We need the front member of a welded base that holds a moving stage figure; one a year. It lies flat on the stage, indoors. Measure from the figure's centre line.

- M8 hold-down bolts stand 340 mm left and 384 mm right, on the member's own centre line. Each runs in a welded steel sleeve, 13.8 mm outside and 25 mm long.
- Cross-members, 40 mm wide and 25 mm high, butt against its rear face, 20 mm behind the bolt line. They are centred 78, 203 and 588 mm to each side, and 850 mm to the left.
- Foot plates rest on its top, along the rear edge, and on the cross-members' tops.
- A valve box is held by an M5 blind rivet nut, 673 mm left on the bolt line: 7 mm hole, sheet 0.5 to 3 mm.
- The base's other long members end 870 mm to each side. Ribbed plugs for a 40 x 25 mm section with 1 to 2.5 mm wall close the ends.

A push on the figure can lift one bolt position with about 200 N.

The foot plates need one level, so the member must be 25 mm high like the cross-members. The butt faces lie 20 mm behind the bolts, which makes it 40 mm wide. I use S235 rectangular tube, 40 x 25 x 2 mm, sawn to 1,740 mm. It welds readily to its neighbours, and 2 mm suits both the rivet nut and the end plugs.

Two 14 mm holes go through both walls, 530 and 1,254 mm from the left end, with 0.2 mm of play for the sleeves. The rivet nut's 7 mm hole, 197 mm from that end, goes through the top wall only.

The section at a bolt hole is the weakest. Taking 200 N over the 181 mm to the nearest cross-member gives 36 Nm. On the remaining 1,230 mm³ that is 29 MPa, so a thicker wall would only add weight.

The part in CadQuery (millimetres):

```python
"""Front tube. Its length runs along z from the left end, so the figure's centre line is at z = 870; y is up and x points to the back, both from the middle of the section."""

import cadquery as cq

TUBE, WALL, CORNER = 40, 2, 4  # the tube's width, wall and outer corner radius
BASE_H = 25
BASE_L = 1740  # the tube's length
ANCHORS_FRONT = (-340, 384)
ANCHOR_HOLE = 14
RIVET_NUTS = {4: (6, 9, 10, 4.5, 4.7), 5: (7, 10, 12, 5.5, 5.6)}
BOX_AT = (-753, -300)
BOX_SCREWS = [(-97, 95), (-97, -15), (80, -60)]
FRONT_NUT_X = BOX_AT[0] + BOX_SCREWS[2][0]


def rounded_bar(wide, high, length, corner):
    """Solid bar with rounded corners along z from 0."""
    return cq.Workplane("XY").rect(wide, high).extrude(length).edges("|Z").fillet(corner)


def box_tube(wide, high, length, corner=CORNER):
    """Hollow section along z from 0."""
    bore = rounded_bar(wide - 2 * WALL, high - 2 * WALL, length, corner - WALL)
    return rounded_bar(wide, high, length, corner).cut(bore)


def drill(places, d, depth):
    """What a drill takes out, from the top face down, at places along the tube from its middle."""
    return (
        cq.Workplane("XZ", origin=(0, BASE_H / 2, BASE_L / 2))
        .pushPoints([(0, x) for x in places])
        .circle(d / 2)
        .extrude(depth)
    )


anchors = ANCHORS_FRONT
rivet_nuts = [FRONT_NUT_X]

result = (
    box_tube(TUBE, BASE_H, BASE_L)
    .cut(drill(anchors, ANCHOR_HOLE, BASE_H))
    .cut(drill(rivet_nuts, RIVET_NUTS[5][0], 2 * WALL))
)
```
